Between a hand exoskeleton's metal base plate and the wearer's gloved palm sits this part. Datum: the plate's flat underside, with the origin below the middle finger's pivot.

- Four posts, 6 mm across, stand 0.6 mm proud at (−17.5, 0), (0, 0), (17.5, 0) and (−45, −22). Under each, a 4 mm clip reaches 1.1 mm down and a turning 2 mm shaft 1.9 mm. None may rub.
- Five M2 screws come down through the plate at (−29.7, −1), (−45.3, −10.6), (−45.7, −29), (−11.4, −1.5) and (23.6, −1.5). The lowest tips end 0.1 mm above the datum, so a screw at the long end of its tolerance can stand just proud of it.
- The plate has an L-shaped window with corners (−40.8, −37), (−34.5, −37), (−34.5, −15), (21.5, −9.8), (21.5, −4.2) and (−40.8, −4.2). Its corners are rounded to 2.2 mm, the inner one at (−34.5, −15) to 4 mm. Electronics in it end 1.2 mm above the datum.
- The L-shaped circuit board above spans x −52.5 to 26.3, y −49.3 to 5.5; nothing may overhang it.
- Hook-and-loop tape goes underneath: at least 14 cm², for 48 N of shear and 0.87 N m of tipping.
- Height at most 3.5 mm; no edge may dig into the palm.
- 25 a year.

Every millimetre of height adds to the tipping moment, so the pad is only 2.5 mm thick: just enough to bury the shafts' ends at 1.9 mm. It is sintered in nylon, which makes this outline and its pockets without tooling for 25 pieces.

The outline follows the board, the largest shape allowed. Its lower edge rolls in on a 6.5 mm radius over the last 1 mm of height, so the palm meets a curve. That still leaves a flat with room for about 16 cm² of tape.

Each post gets a 6.6 mm pocket, 1.4 mm deep, which clears its foot all round and its clip by 0.3 mm. A 2.6 mm hole goes on through for the shaft.

A ridge 0.8 mm high fits the plate's window with 0.3 mm of play. It places the pad for gluing, and stays 0.4 mm below the electronics. Five shallow pockets lie under the board's screws.

The model, in FreeCAD:

```python
"""Palm pad, with z = 0 on the plate's underside and z pointing away from the palm."""

import math
import FreeCAD as App
import Part
from FreeCAD import Vector

BOARD_CORNERS = [(-51.3, -49.3, 1), (-31.5, -49.3, 1), (-19, -29, 9), (-22, -18, 2), (26.3, -11.5, 10), (26.3, 5.5, 6), (-33, 5.5, 30), (-52.7, -3.5, 11)]  # x, y, radius
PIVOT_PITCH, THUMB_PIVOT = 17.5, (-45, -22)
SCREWS = [(-29.7, -1), (-45.3, -10.6), (-45.7, -29), (-11.4, -1.5), (23.6, -1.5)]  # the board's M2 screws
SCREW_D = 2
WINDOW_CORNERS = [(-40.8, -37, 2.2), (-34.5, -37, 2.2), (-34.5, -15, 4), (21.5, -9.8, 2.2), (21.5, -4.2, 2.2), (-40.8, -4.2, 2.2)]  # room for the parts under the board
PAD_CORNERS = [(x, y, max(r, 6)) for x, y, r in BOARD_CORNERS[:3]] + BOARD_CORNERS[3:]  # as large as the board
PAD_T, PAD_ROUND, PAD_RISE, PAD_SPIGOT, PAD_PLAY, PAD_POCKET = 2.5, 6.5, 1, 0.8, 0.3, 1.4  # the underside is rounded to 13 across
LOWER_BUSH_BORE = 2
POST_D = 6

RING = (-PIVOT_PITCH, 0)
MIDDLE = (0, 0)
INDEX = (PIVOT_PITCH, 0)
THUMB = THUMB_PIVOT
DIGITS = [RING, MIDDLE, INDEX, THUMB]


def rounded_outline(corners):
    """A flat outline from its corners (x, y, radius)."""
    points = [Vector(x, y, 0) for x, y, r in corners]
    arcs = []
    for i, (x, y, r) in enumerate(corners):
        corner = points[i]
        back = (points[i - 1] - corner).normalize()
        ahead = (points[(i + 1) % len(points)] - corner).normalize()
        half = back.getAngle(ahead) / 2
        reach = r / math.tan(half)
        middle = corner + (back + ahead).normalize() * (r / math.sin(half) - r)
        arcs.append(Part.Arc(corner + back * reach, middle, corner + ahead * reach))
    edges = []
    for arc, following in zip(arcs, arcs[1:] + arcs[:1]):
        edges.append(arc.toShape())
        edges.append(Part.LineSegment(arc.EndPoint, following.StartPoint).toShape())
    return Part.Face(Part.Wire(edges))


flare = PAD_ROUND - math.sqrt(PAD_ROUND**2 - (PAD_ROUND - PAD_RISE) ** 2)
outline = rounded_outline(PAD_CORNERS)

pad = outline.makeOffset2D(flare).translated(Vector(0, 0, -PAD_T)).extrude(Vector(0, 0, 2 * PAD_ROUND))
pad = pad.makeFillet(PAD_ROUND, [e for e in pad.Edges if e.CenterOfMass.z < -PAD_T + 0.01])
pad = pad.cut(Part.makeBox(200, 200, 3 * PAD_ROUND, Vector(-100, -100, PAD_RISE - PAD_T)))
top = max(pad.Faces, key=lambda f: f.CenterOfMass.z)
pad = pad.fuse(top.extrude(Vector(0, 0, PAD_T - PAD_RISE)))

down = Vector(0, 0, -1)
holes = []
for x, y in DIGITS:  # for the posts' feet, and the spindles' clips and ends
    holes.append(Part.makeCylinder(LOWER_BUSH_BORE / 2 + PAD_PLAY, PAD_T + 1, Vector(x, y, 0), down))
    holes.append(Part.makeCylinder(POST_D / 2 + PAD_PLAY, PAD_POCKET, Vector(x, y, 0), down))
for x, y in SCREWS:  # for the screws' tips
    holes.append(Part.makeCylinder(SCREW_D / 2 + PAD_PLAY, PAD_RISE, Vector(x, y, 0), down))
pad = pad.cut(holes)

spigot = rounded_outline(WINDOW_CORNERS).makeOffset2D(-PAD_PLAY).extrude(Vector(0, 0, PAD_SPIGOT))
pad = pad.fuse(spigot).removeSplitter()

result = pad
Part.show(result)
```
